Three equal beams join the two side plates of a small engraver's travelling gantry. Two run below the fixed table, one behind the tool carriage.

- The side plates stand 196 mm apart and must end up parallel. They are 10 mm thick, and each beam end gets two M5 screws, 20 mm apart.
- The carriage's two guide rods are clamped between the same plates, by nuts outside; they measure 196 mm between their shoulders.
- The lower two carry bearing blocks underneath, on M4 screws in two rows, 10 mm either side of the beam's middle. Where the blocks sit along the beam is found only at assembly, when the bed's guide rods have lined them up.
- The third carries an electronics plate on M4 screws in rows 20 mm apart, and cable clips on single M4 screws on its top and rear.
- Height available under the table: 24 mm.
- Load on the lower pair together: about 60 N, from gantry weight and cutting.
- 1,200 a year, at a low price.

The blocks' places along the beam aren't known until assembly, so fixed holes would be wrong. T-slots solve this: nuts slide to wherever the bed's rods put the blocks. A standard 20 x 40 profile has two slots 20 mm apart on its broad faces, which matches both rows of M4 screws, and it is 20 mm high in a 24 mm gap.

The same profile has two cores, also 20 mm apart. Tapped M5 for 14 mm at each end, they take the side plates' screws. Two screws an end keep the plate from turning on the beam.

The only dimension left to make is the length, 196 mm. The sawn ends set the side plates' distance and angle together with the shoulders of the carriage's rods, so they must be square, and the beams equal across a set and as long as the rods between shoulders. Otherwise the nuts and screws bend the plates.

Buying aluminium 6063-T6 profile by the bar leaves sawing, tapping and tumbling. No milling is needed, and one piece serves all three places.

The model, in CadQuery:

```python
"""Cross beam."""

import cadquery as cq

GRID = 20
SLOT_MOUTH, SLOT_LIP, SLOT_WIDE, SLOT_DEEP = 6.2, 1.6, 11, 6.1
PROFILE_WEB, PROFILE_WALL, PROFILE_R = 1.1, 1.6, 1.5  # webs and walls
PROFILE_CORE, PROFILE_THREAD = 4.2, 14
BED_HALF = 108
PLATE_T = 10
SPAN = 2 * (BED_HALF - PLATE_T)

half, floor = GRID / 2, GRID / 2 - SLOT_DEEP
slot = [
    (SLOT_MOUTH / 2, half),
    (SLOT_MOUTH / 2, half - SLOT_LIP),
    (SLOT_WIDE / 2, half - SLOT_LIP),
    (SLOT_WIDE / 2, SLOT_WIDE / 2 + PROFILE_WEB),
    (floor - PROFILE_WEB, floor),
]
neck = half - SLOT_WIDE / 2 - PROFILE_WALL
void = [(half - floor, floor - PROFILE_WEB), (neck, half - neck - PROFILE_WEB), (neck, half - PROFILE_WALL)]
void += [(-x, y) for x, y in void[::-1]]

BOTH_CORES = (-GRID / 2, GRID / 2)
cells = 2
length = SPAN
tapped = [(x, 0) for x in BOTH_CORES]

slot_cut = cq.Workplane("XY").polyline(slot[::-1] + [(-x, y) for x, y in slot]).close().extrude(length)
void_cut = cq.Workplane("XY").polyline(void + [(-x, -y) for x, y in void]).close().extrude(length)

bar = (
    cq.Workplane("XY")
    .box(cells * GRID, GRID, length, centered=(True, True, False))
    .edges("|Z")
    .fillet(PROFILE_R)
    .cut(void_cut)
)

left, right = BOTH_CORES
for turn, x in ((0, left), (0, right), (180, left), (180, right), (90, left), (270, right)):
    bar = bar.cut(slot_cut.rotate((0, 0, 0), (0, 0, 1), turn).translate((x, 0, 0)))

result = (
    bar.faces(">Z").workplane(origin=(0, 0, 0)).pushPoints(tapped).hole(PROFILE_CORE)
    .faces(">Z").workplane(origin=(0, 0, 0)).pushPoints(tapped).hole(5, PROFILE_THREAD)
    .faces("<Z").workplane(origin=(0, 0, 0)).pushPoints(tapped).hole(5, PROFILE_THREAD)
)
```
